A spring pushes a roller up against a cam, to centre a machine's handle. This part slides in a guide, carries the roller and takes the spring's push.

Datum: the roller's axis at rest, and the flat metal face behind the guide.

1. Roller: 12 mm across, 8.6 mm long, from 3.8 to 12.4 mm off the metal face, on a 5 mm pin 16 mm long.
2. Spring: 15 mm across, its axis 11 mm off the face, its top end 14 mm below the roller's axis.
3. Guide: 15.6 mm wide, and 22.2 mm from the metal face to its front rib. It reaches from 10.5 to 55 mm below the roller's axis, and is open at the top. Its side walls also flank the spring.
4. The cam's rim runs over the roller from 1.3 to 12 mm off the face, so it passes over more than the roller.
5. Force is 150 N at rest and 270 N at full stroke, where the cam's flank slopes 32°. Stroke is 5.5 mm.
6. No regular greasing. 12,000 a year.

It slides ungreased under load, which suits acetal. Moulding gives the fork and the spring's seat in one piece.

The block is 15.2 mm wide, with 0.2 mm of play a side. It straddles the spring: a 15.9 mm bore ends under a roof of 4.5 mm, or 2.5 mm in front of the ears, and the sides are open, leaving a leg in front and one behind.

Two ears carry the pin, so it is not a cantilever. They are 9 mm apart, which gives the roller 0.2 mm at each end. The cam passes over the rear ear, so both ears are rounded to 5.2 mm over the pin. They lie 0.8 mm inside the roller at its top, and 0.6 mm where it touches the flank.

On the flank the roller is pressed with 270 / cos 32° = 318 N. The thinner rear ear takes about half, on 5 × 3.0 mm of pin, or 11 MPa. That is modest for acetal.

The pin's hole is drilled and reamed to 4.95 mm through both ears at once, so they line up and grip. The gate sits under one leg, off the sliding faces.

The model, in build123d:

```python
"""Balancer slider. The roller's axis at rest lies at x = 0, z = 45.5, and the metal face at y = 49, with the guide on its -y side; the cam is toward +z."""

import math
from functools import cache
from build123d import *

DRAFT = 1.0
SHUT_DRAFT = 3  # edges along which the halves of a mould shut on each other
WALL = 2.5  # mouldings
LEAN_Z = 100
WEB_Y = 49
CAM_R = 54
CAM_NOTCH = 5.5
BOX_Z = -12
FOLLOWER_D, FOLLOWER_Y = 12, 40


def tan(angle):
    return math.tan(math.radians(angle))


def rect(x0, x1, y0, y1, r=0):
    return [(x0, y0, r), (x1, y0, r), (x1, y1, r), (x0, y1, r)]


def border(corners, inset=0.0):
    """The lines and arcs through corners (x, y) or (x, y, radius), moved inward by inset."""
    points = [Vector(c[0], c[1]) for c in corners]
    hand = math.copysign(1, sum(a.cross(b).Z for a, b in zip(points, points[1:] + points[:1])))
    runs = []
    for k, (corner, p) in enumerate(zip(corners, points)):
        before, after = (p - points[k - 1]).normalized(), (points[(k + 1) % len(points)] - p).normalized()
        inward = Vector(0, 0, hand).cross(before + after) / (1 + before.dot(after))
        p, turn = p + inward * inset, math.atan2(before.cross(after).Z, before.dot(after))
        if len(corner) < 3 or not corner[2]:
            runs.append([p])
            continue
        r = max(corner[2] - inset * math.copysign(1, turn * hand), 0.3)
        leg, rise = r * math.tan(abs(turn) / 2), r / math.cos(turn / 2) - r
        runs.append([p - before * leg, p + (after - before).normalized() * rise, p + after * leg])
    edges = []
    for run, following in zip(runs, runs[1:] + runs[:1]):
        if len(run) == 3:
            edges.append(Edge.make_three_point_arc(*run))
        if (following[0] - run[-1]).length > 1e-6:
            edges.append(Edge.make_line(run[-1], following[0]))
    return edges


def outline(corners, inset=0.0):
    return Wire(border(corners, inset))


def level(on, depth):
    """The sketch plane square to "x" (y, z), "y" (x, z) or "z" (x, y), at that depth."""
    return {"x": Plane.YZ.offset(depth), "y": Plane.XZ.offset(-depth), "z": Plane.XY.offset(depth)}[on].location


def tiers(corners, levels, on="z"):
    """An outline lofted through (depth, inset) levels."""
    rings = [[e.moved(level(on, depth)) for e in border(corners, inset)] for depth, inset in levels]
    faces = [Face(Wire(rings[0])), Face(Wire(rings[-1]))]
    for lower, upper in zip(rings, rings[1:]):
        for a, b in zip(lower, upper):
            faces += [Face(Wire.make_polygon([a @ 0, a @ 1, b @ 1, b @ 0]))] if a.geom_type == GeomType.LINE else Shell.make_loft([Wire([a]), Wire([b])], ruled=True).faces()
    return Solid(Shell(faces)).fix()


def prism(corners, start, end, on="z", draft=DRAFT, inset=0.0):
    """An extrusion that narrows by its draft from start to end."""
    if not draft:
        return Solid.extrude(Face(level(on, start) * outline(corners, inset)), Vector(**{on.upper(): end - start}))
    return tiers(corners, [(start, inset), (end, inset + abs(end - start) * tan(draft))], on)


def turned(profile, at=(0, 0), on="z", sweep=360):
    """A profile of (radius, depth) corners, revolved about the axis through at."""
    flip = -1 if on == "y" else 1
    section = Face(Plane.XZ.location * outline([(p[0], flip * p[1], *p[2:]) for p in profile]))
    return Solid.revolve(section, sweep, Axis.Z).moved(level(on, 0) * Pos(*at))


def cone(d, start, end, at=(0, 0), on="z", draft=DRAFT):
    """A boss or core pin, d across at start."""
    return turned([(0, start), (d / 2, start), (d / 2 - abs(end - start) * tan(draft), end), (0, end)], at, on)


def pad(*solids):
    add(list(solids))


def cut(*solids):
    add(list(solids), mode=Mode.SUBTRACT)


def aimed(at, way):
    """A place whose z axis points along way."""
    return Plane(origin=at, z_dir=way).location


def hole(at, along, d, depth, **more):
    """A drilled hole; more: tap, tap_depth, ream, countersink."""
    return dict(at=list(at), along=list(along), d=d, depth=depth, **more)


def drill(holes):
    """Cuts drilled, reamed, tapped and countersunk holes, with the drill's point."""
    tools = []
    for h in holes:
        r, wide = h["d"] / 2, h.get("tap", h.get("ream", h["d"])) / 2
        reach = h.get("tap_depth", h["depth"] - 0.5)
        mouth = [(h["countersink"] / 2, -1), (h["countersink"] / 2, 0), (wide, h["countersink"] / 2 - wide)] if "countersink" in h else [(wide, -1)]
        step = [(wide, reach), (r, reach)] if wide > r else []
        tools.append(aimed(h["at"], h["along"]) * turned([(0, -1), *mouth, *step, (r, h["depth"]), (0, h["depth"] + 0.6 * r)]))
    cut(*tools)


FOLLOWER_Z = LEAN_Z - CAM_R + CAM_NOTCH - FOLLOWER_D / 2
SLIDER_HALF, SLIDER_Y, SLIDER_Z = 7.6, 27, 10
FORK_YS, FOLLOWER_PIN_D, FOLLOWER_PIN_L = ((32.4, 36.4), (45.4, 48.55)), 5, 16  # the two ears of the slider
SPRING_TOP = FOLLOWER_Z - 14


def slider_window():
    """Between the slider's legs."""
    return prism(rect(-10, 10, FOLLOWER_Y - 7.6, FOLLOWER_Y + 3.6), SLIDER_Z, SPRING_TOP, draft=SHUT_DRAFT)


@cache
def slider_moulding():
    """It straddles the spring, which the guide's side walls keep between its legs. Its two ears stay inside the roller's outline where the cam passes, and share its load: 5 MPa on the pin at rest, 11 on the cam's flank."""
    middle, roof, r = FOLLOWER_Y - 2, SPRING_TOP + 4.5, FOLLOWER_D / 2 - 0.8
    ear = prism([(-7.5, roof - 1), (7.5, roof - 1), (r - 0.5, FOLLOWER_Z + r, r), (0.5 - r, FOLLOWER_Z + r, r)], 20, 50, "y", 0)
    with BuildPart() as slider:
        pad(prism(rect(-SLIDER_HALF, SLIDER_HALF, SLIDER_Y, WEB_Y - 0.2, 1), SLIDER_Z, roof, draft=0.5))
        cut(cone(BALANCER_SPRING["outer"] + 0.9, SLIDER_Z, SPRING_TOP, (0, middle), draft=0.6), slider_window())
        cut(prism(rect(-10, 10, 20, FORK_YS[0][0]), roof, roof - 2, draft=0.5))
        pad(*[prism(rect(-7.3, 7.3, *ys, 1), roof - 0.5, FOLLOWER_Z + r + 1, draft=0.5) & ear for ys in FORK_YS])
    return slider.part


SLIDER_HOLES = [hole((0, FORK_YS[0][0], FOLLOWER_Z), (0, 1, 0), FOLLOWER_PIN_D - 0.2, FOLLOWER_PIN_L + 2, ream=FOLLOWER_PIN_D - 0.05)]


@cache
def make_balancer_slider():
    with BuildPart() as slider:
        add(slider_moulding())
        drill(SLIDER_HOLES)
    return slider.part


BALANCER_SPRING = dict(wire=2.5, outer=15, active_coils=8, free_length=47.5, fitted_length=round(SPRING_TOP - BOX_Z - WALL - 0.3, 1))  # 150 N in the notch, 270 N on the rim

result = make_balancer_slider()
```
